- Carries a welding robot's elbow, forearm and load (48 kg) from its shoulder drive; 300 a year.
- Datum: shoulder axis at the drive's output face; x inboard, y rearward, z up.
- Shoulder output: Ø130, nine M10 on Ø100, in threes 26° apart. Its fixed barrel, Ø204, ends at x 20; the drive's fixed case, Ø150, stands out of it to x 6.
- Elbow drive: axis at z 575, output face at x 42, Ø96, nine M8 on Ø72, in threes 28° apart. Its barrel, Ø158, ends at x 60; its case, Ø112, stands out to x 47.
- Both outputs are open in the middle, so the arm must seal in the drives' grease and give access to it.
- Stops: a fixed Ø34 buffer, 119 mm behind the shoulder axis, x 5 to 23, ends travel just past 80° back. The elbow's lug (from x 62 inboard, 70 to 106 mm from its axis, leading side 29° below level at the rear) must be caught just past 78° down.
- A 36 mm cable sleeve climbs the arm, entering and leaving on the outer side.
- Peak torques: shoulder 1,500 N m, elbow 612; the base reverses at 1,225.
- Spatter, dust.

Twist and sideways bending from the reversing base govern here, so I want a closed box, and the sleeve can run inside it. Ductile iron, sand cast on one long core and a short one in each hub's inboard side, gives that shape and endures the reversals.

At mid-length the box is about 59 × 120 mm. Walls are 7 mm, and 9 on the inner side. The sleeve needs a window at each end, where the box becomes an open channel. There the front and back walls thicken inward and the corners are rounded 15 mm. I estimate ±134 MPa at that place, still to be tested.

Each hub has a floor about 20 mm thick. Its screws go in from the outer side, so the arm bolts straight to both outputs. Both hubs are milled from one zero to keep the axes parallel.

A cast lug meets the shoulder's buffer. An ear beside the elbow has a Ø20 bore for a replaceable stop pin. The pin is pressed in, and from a blind bore a bent one couldn't be driven out, so a Ø10 hole runs on through the last 5 mm to the ear's outer face, where a drift goes in.

CAD program (FreeCAD, mm):

```python
"""Lower arm. J2 is the shoulder, J3 the elbow. The shoulder axis is y = z = 0, and the shoulder drive's output face, the brief's x 0, lies at x = -140 here."""

import FreeCAD as App
import Part
from FreeCAD import Vector
import math

LOWER_ARM = 575
DRAFT = 1.2
STOCK = 3
LEAD_IN = 0.5
EDGE_BREAK = 0.5  # the chamfer on cut edges that a hand meets
CHAMFER_PAST = 0.4  # how far its cutter reaches past the wall
PILOT_PLAY = 0.04
ZERO_SLOT_W, ZERO_SLOT_DEEP = 6, 8
MARK_SIDE = (16, 6)
MARK_SUNK = 1.5
EARTH_BOSS_D, EARTH_FACED = 14, 2
PLUG = 10  # grease ports, M10 x 1
PITCH = {4: 0.7, 6: 1, 8: 1.25}
CLEARANCE = {8: 9, 10: 11}
COUNTERBORE = {8: 15, 10: 18}
DRILL_POINT = 140
CENTRE = (0, 0)


def tan(degrees):
    return math.tan(math.radians(degrees))


def polar(r, angle, centre=CENTRE):
    return centre[0] + r * math.cos(math.radians(angle)), centre[1] + r * math.sin(math.radians(angle))


def bolt_ring(d, count, first=0, centre=CENTRE):
    return [polar(d / 2, first + 360 * k / count, centre) for k in range(count)]


def sense(way):
    return 1 if way[0] == "+" else -1


def rounded(*corners):
    """An outline from its corners (u, v, radius), anticlockwise. An outline is a list of circles (u, v, r) that a thread is wrapped round; r < 0 is hollow."""
    circles = []
    for k, (u, v, r) in enumerate(corners):
        here = Vector(u, v, 0)
        back, on = ((Vector(c[0], c[1], 0) - here).normalize() for c in (corners[k - 1], corners[(k + 1) % len(corners)]))
        centre = here + (back + on).normalize() * (r / math.sin(math.acos(back.dot(on)) / 2))
        circles.append((centre.x, centre.y, math.copysign(r, on.cross(back).z)))
    return circles


def oblong(u0, u1, v0, v1, r):
    return rounded((u0, v0, r), (u1, v0, r), (u1, v1, r), (u0, v1, r))


def wrap(outline, place):
    """The thread round an outline; place(u, v) gives the point in space."""
    pairs = list(zip(outline, outline[1:] + outline[:1]))
    out = [math.degrees(math.atan2(b[1] - a[1], b[0] - a[0]) - math.asin((b[2] - a[2]) / math.dist(a[:2], b[:2]))) - 90 for a, b in pairs]
    edges = []
    for k, (a, b) in enumerate(pairs):
        if a[2]:
            sweep = (out[k] - out[k - 1]) % 360 - 360 * (a[2] < 0)
            edges.append(Part.Arc(*(place(*polar(a[2], out[k - 1] + sweep * t, a)) for t in (0, 0.5, 1))).toShape())
        edges.append(Part.LineSegment(place(*polar(a[2], out[k], a)), place(*polar(b[2], out[k], b))).toShape())
    return Part.Wire(edges)


def prism(outline, a, b):
    """An outline in y and z, extruded along x from a to b."""
    return Part.Face(wrap(outline, lambda u, v: Vector(a, u, v))).extrude(Vector(b - a, 0, 0))


def rod(d, a, b, centre=CENTRE):
    return Part.makeCylinder(d / 2, b - a, Vector(a, *centre), Vector(1, 0, 0))


def turned(profile, centre=CENTRE, start=0):
    """A solid of revolution about x from its corners (r, level) or (r, level, corner radius). start: the angle at which its seam lies."""
    outline = rounded(*((*p, 0)[:3] for p in profile))
    half = Part.Face(wrap(outline, lambda r, level: Vector(level, *polar(r, start, centre))))
    return half.revolve(Vector(0, *centre), Vector(1, 0, 0), 360)


def even(rows, count=22):
    """Rows at even steps, on curves that pass through the given ones and never overshoot them."""
    steps = [math.hypot(b[0] - a[0], max(abs(v - u) for u, v in zip(a[1:5], b[1:5]))) for a, b in zip(rows, rows[1:])]
    rates = [[(v - u) / h for u, v in zip(a, b)] for a, b, h in zip(rows, rows[1:], steps)]
    slopes = [rates[0], *([2 * p * q / (p + q) if p * q > 0 else 0 for p, q in zip(a, b)] for a, b in zip(rates, rates[1:])), rates[-1]]
    out = []
    for i in range(count):
        s, k = i * sum(steps) / (count - 1), 0
        while k < len(steps) - 1 and s > steps[k]:
            s, k = s - steps[k], k + 1
        t, h = s / steps[k], steps[k]
        out.append([(1 + 2 * t) * (1 - t) ** 2 * a + t * (1 - t) ** 2 * h * p + t * t * (3 - 2 * t) * b + t * t * (t - 1) * h * q for a, b, p, q in zip(rows[k], rows[k + 1], slopes[k], slopes[k + 1])])
    return out


def bore(level, at, d, depth, lead=LEAD_IN):
    """A round seat sunk from a level, with a lead-in."""
    r = d / 2
    mouth = [(r, -lead), (r + lead, 0), (0, 0)] if lead else [(r, 0), (0, 0)]
    return [turned([(a, level + b) for a, b in [(0, -depth), (r, -depth), *mouth]], at)]


def chamfer(level, at, d, start):
    """Breaks the outer edge of a milled face at 45 degrees."""
    wide, deep = d / 2 + CHAMFER_PAST, EDGE_BREAK + CHAMFER_PAST
    return [turned([(wide, level - deep), (wide, level), (wide - deep, level)], at, start)]


def holes(way, level, spots, d, depth, kind="tap", through=False, sink=None, above=0):
    """Like holes from one level. kind: ream or tap (d and depth are the thread's). sink: a counterbore's diameter and depth."""
    r = d / 2
    if through:
        floor = [(0, -depth), (r, -depth)]
    else:
        if kind == "ream":
            core, drilled = (d - 0.5) / 2, depth + 1.5
        else:
            core, drilled = round(d - PITCH[d] + 0.01, 1) / 2, depth + 3 * PITCH[d]
        floor = [(0, -drilled - core / tan(DRILL_POINT / 2)), (core, -drilled), (core, -depth), (r, -depth)]
    mouth = [(r, -sink[1]), (sink[0] / 2, -sink[1]), (sink[0] / 2, above)] if sink else [(r, above)]
    profile = [(a, level + sense(way) * b) for a, b in [*floor, *mouth, (0, above)]]
    return [turned(profile, at) for at in spots]


def passing(way, level, spots, size, depth, sunk, above=0):
    return holes(way, level, spots, CLEARANCE[size], depth, through=True, sink=(COUNTERBORE[size], sunk), above=above)


def ring_seat(level, at, d):
    """A rebate in which an O-ring is squeezed by a quarter."""
    return bore(level, at, d, CORD_GROOVE, lead=0)


def zero_slot(seam, centre, r, angle):
    """One half of a slot across a joint's seam, cut with the reducer's seat. A 6 mm gauge pin lies in both halves when the joint stands as drawn."""
    outline = [(*polar(r + out, angle, centre), ZERO_SLOT_W / 2) for out in (-2, 9)]
    return [prism(outline, seam - ZERO_SLOT_DEEP, seam + 1)]


def mark_flat(seam, centre, r, angle):
    """A shallow flat round a zero slot, for the index plate behind it."""
    half, deep = MARK_SIDE[0] / 2 + 3.5, ZERO_SLOT_DEEP + MARK_SIDE[1] + 0.5
    outline = [(*polar(v, angle + 90, polar(u, angle, centre)), corner) for u, v, corner in oblong(r - MARK_SUNK, r + 8, -half, half, 3)]
    return [prism(outline, seam - deep, seam + 1)]


def earth_thread(way, level, at):
    """A bare spot face with a thread of its own for an earth lug."""
    return holes(way, level, [at], 4, 9, sink=(16, EARTH_FACED), above=1)


# body: diameter behind the seat
# output: diameter, height of its face
# output_bolts: circle, thread, angle within a cluster
J2_REDUCER = {"body": 150, "output": (130, 48), "output_bolts": (100, 10, 26)}
J3_REDUCER = {"body": 112, "output": (96, 41), "output_bolts": (72, 8, 28)}
CORD, CORD_GROOVE = 2, 1.5


def output_bolts(unit):
    circle, _, step = unit["output_bolts"]
    return [polar(circle / 2, cluster + k * step) for cluster in (0, 120, 240) for k in (-1, 0, 1)]


STOP_D, BUFFER_D, STOP_FACED = 20, 34, 2  # tough pins in polyurethane sleeves: a crash bends the pin, which is then changed


def stop_seat(way, level, at, pin_length, buffer_high):
    return holes(way, level, [at], STOP_D, STOP_FACED + pin_length - buffer_high, "ream", sink=(BUFFER_D + 1, STOP_FACED))


def casting(outer, rooms, cuts):
    cast = outer
    for room in rooms:
        cast = cast.cut(room)
    for cutters in cuts.values():
        for cutter in cutters:
            cast = cast.cut(cutter)
    return cast.removeSplitter()


J2_BARREL_D = 204
J2_SEAM = -120
J2_SEAT = -92
ARM_BUFFER_H = 18
ARM_STOP_L = 50
J2_ZERO = (J2_BARREL_D / 2 - 2, 180)
J3_AT = (0, LOWER_ARM)
J2_HUB_D, J2_HUB_OUT, J2_HUB_FLOOR, J2_DISH_D = 200, -174, -159, 148
J3_HUB_D, J3_HUB_OUT, J3_HUB_FLOOR, J3_DISH_D = 152, -135, -118, 108
J3_SEAM = -80
J3_ZERO = (J3_HUB_D / 2, 198)
J3_SEAT = -57
SEAM_GAP = 1
ARM_EDGE = 11
ARM_WALL, ARM_LEAN = 7, 2
HUB_RINGS = {"J2": 76, "J3": 55}
GREASE_POCKET = (0.55, 6)  # share of the output face, depth
ARM_ROWS = [(-20, -166, -137, -88, 90), (35, -186, -137, -82, 101), (95, -206, -141, -48, 105), (155, -212, -150, -22, 106), (290, -212, -153, -16, 104),
            (410, -209, -151, -18, 100), (468, -196, -141, -30, 94), (522, -168, -122, -50, 83), (588, -128, -100, -64, 66)]
ARM_CHANNEL = [(-12, -240, -162, -64, 64), (35, -240, -162, -66, 80), (95, -240, -161, -36, 90), (155, -240, -160, -14, 96), (290, -240, -162, -9, 97),
               (410, -240, -160, -6, 88), (468, -240, -150, -15, 79), (522, -240, -132, -35, 66), (582, -240, -121, -44, 44)]
WINDOW_R = 15
ARM_FACE = rounded((-46, 80, 0), (-25, 116, WINDOW_R), (0, 118, 0), (91, 94, WINDOW_R), (85, 58, 0), (130, 58, 0),
                   (130, 495, 0), (75, 495, 0), (81, 459, WINDOW_R), (-9, 438, WINDOW_R), (-19, 477, 0), (-46, 477, 0))
SADDLES = [(-163, (10, 88)), (-154, (50, 488))]  # seat, screw
HUB_BLANKS = [(J2_HUB_FLOOR, (20, -55)), (-137, (14, LOWER_ARM - 63))]
ARM_EARTH_AT, ARM_EARTH_BOSS = (72, 62), -169
J3_STOP_R, J3_STOP_ANGLE, J3_EAR = 98, 60, (-126, -82)
J3_BUFFER_AT = polar(J3_STOP_R, J3_STOP_ANGLE, J3_AT)
KNOCK_OUT_D, KNOCK_OUT_DEEP = 10, 10  # from the ear's outer face into the stop pin's bore: a drift drives a bent pin out
J2_LUG = rounded((-44, 84, 4), (2, 84, 4), (4, 126, 4), (-46, 116, 4))
J2_OUTPUT_FACE, J3_OUTPUT_FACE = J2_SEAT - J2_REDUCER["output"][1], J3_SEAT - J3_REDUCER["output"][1]


def hub_cuts(joint, at, d, seam, unit, face, floor, zero):
    clear, rim = face + 4, seam - SEAM_GAP
    output_d = unit["output"][0]
    return {
        f"{joint} rim": [rod(d + 2, rim, rim + STOCK + 1, at)],
        f"{joint} edge": chamfer(rim, at, d, zero[1]),
        f"{joint} recess": bore(rim, at, unit["body"] + 5, rim - clear),
        f"{joint} pilot": bore(clear, at, output_d + PILOT_PLAY, clear - face),
        f"{joint} ring": ring_seat(face, at, HUB_RINGS[joint] + 2 * CORD),
        f"{joint} zero": zero_slot(rim, at, *zero),
        f"{joint} mark": mark_flat(rim, at, *zero),
        f"{joint} screws": passing("-X", floor, [(at[0] + u, at[1] + v) for u, v in output_bolts(unit)], unit["output_bolts"][1], face - floor + STOCK, sunk=1, above=6),
        f"{joint} grease": holes("-X", floor, bolt_ring(output_d - 24 if False else output_d / 2 - 12, 2, 0, at), PLUG, face - floor + STOCK, through=True, sink=(16, 1), above=6),
    }


ARM_CUTS = {
    **hub_cuts("J2", CENTRE, J2_HUB_D, J2_SEAM, J2_REDUCER, J2_OUTPUT_FACE, J2_HUB_FLOOR, J2_ZERO),
    **hub_cuts("J3", J3_AT, J3_HUB_D, J3_SEAM, J3_REDUCER, J3_OUTPUT_FACE, J3_HUB_FLOOR, J3_ZERO),
    **{f"saddle {k}": holes("-X", level - 2, [at], 6, 12, sink=(20, 2)) for k, (level, at) in enumerate(SADDLES)},
    **{f"blank {k}": holes("-X", level, [at], 8, 13, sink=(16, 3), above=4) for k, (level, at) in enumerate(HUB_BLANKS)},
    "earth": earth_thread("-X", ARM_EARTH_BOSS, ARM_EARTH_AT),
    "buffer": stop_seat("+X", J3_EAR[1], J3_BUFFER_AT, ARM_STOP_L, ARM_BUFFER_H),
    "knock-out": holes("-X", J3_EAR[0], [J3_BUFFER_AT], KNOCK_OUT_D, KNOCK_OUT_DEEP, through=True, above=1),
}


def arm_section(z, outer, inner, front, back, edge):
    """A box that narrows to front and back from the plane of the two axes."""
    fore, aft = -front * tan(ARM_LEAN), back * tan(ARM_LEAN)
    corners = [(outer + fore, front, edge), (inner - fore, front, edge), (inner, 0, 0), (inner - aft, back, edge), (outer + aft, back, edge), (outer, 0, 0)]
    return wrap(rounded(*corners), lambda u, v: Vector(u, v, z))


def arm_loft(rows, edge):
    return Part.makeLoft([arm_section(*row, edge) for row in even(rows)], True, False, False, 8)


def arm_hub(d, centre, seam, out, start):
    r = d / 2
    return turned([(0, out + 8), (r - 32, out + 8), (r - 17, out - 1, 10), (r, out + 2, 9), (r, seam - SEAM_GAP + STOCK), (0, seam - SEAM_GAP + STOCK)], centre, start)


def arm_lug(a, b):
    """A prism that lies across the pull: both its ends fall away from the parting through the origin."""
    lean = tan(DRAFT)
    points = [(a + 50 * lean, -50), (a, 0), (a + 10 * lean, 10), (b - 10 * lean, 10), (b, 0), (b - 50 * lean, -50)]
    roof = Part.Face(Part.makePolygon([Vector(x, y, 80) for x, y in points + points[:1]])).extrude(Vector(0, 0, 50))
    return prism(J2_LUG, a - 10, b + 10).common(roof)


def arm_outer():
    arm = arm_loft(ARM_ROWS, ARM_EDGE)
    for more in (
        arm_hub(J2_HUB_D, CENTRE, J2_SEAM, J2_HUB_OUT, 90),
        arm_hub(J3_HUB_D, J3_AT, J3_SEAM, J3_HUB_OUT, 270),
        arm_lug(-160, J2_SEAM - 3),
        prism([(*J3_AT, 48), (*J3_BUFFER_AT, 20)], *J3_EAR),
    ):
        arm = arm.fuse(more)
    return arm.removeSplitter()


def arm_channel():
    """The cable way, open to the outer side at both ends."""
    inside = [Vector(outer + ARM_WALL, 0, z) for z, outer, *_ in even(ARM_ROWS)]
    curve = Part.BSplineCurve()
    curve.interpolate(inside)
    closing = Part.makePolygon([inside[-1], Vector(-260, 0, inside[-1].z), Vector(-260, 0, inside[0].z), inside[0]])
    band = Part.Face(Part.Wire([curve.toShape(), *closing.Edges]))
    front, back = (band.extrude(Vector(abs(y) * tan(ARM_LEAN), y, 0)) for y in (-80, 140))
    wall = front.fuse(back).removeSplitter().common(prism(ARM_FACE, -270, -140))
    return arm_loft(ARM_CHANNEL, 5).cut(wall)


def arm_rooms():
    channel = arm_channel()
    bosses = [rod(18, level - 2, level + 20, at) for level, at in SADDLES] + [rod(EARTH_BOSS_D, ARM_EARTH_BOSS, ARM_EARTH_BOSS + 20, ARM_EARTH_AT)]
    for boss in bosses:
        channel = channel.cut(boss)
    dishes = [turned([(0, -230), (d / 2, -230), (d / 2, floor, 4), (0, floor)], at) for d, floor, at in ((J2_DISH_D, J2_HUB_FLOOR, CENTRE), (J3_DISH_D, J3_HUB_FLOOR, J3_AT))]
    share, deep = GREASE_POCKET
    pilots = [turned([(0, face - deep), (d * share / 2, face - deep, 2), (d * share / 2, face + STOCK), (d / 2 - 3, face + STOCK), (d / 2 - 3, seam + 12), (0, seam + 12)], at)
              for d, face, seam, at in ((J2_REDUCER["output"][0], J2_OUTPUT_FACE, J2_SEAM, CENTRE), (J3_REDUCER["output"][0], J3_OUTPUT_FACE, J3_SEAM, J3_AT))]
    return [channel, *dishes, *pilots]


result = casting(arm_outer(), arm_rooms(), ARM_CUTS)
Part.show(result)
```
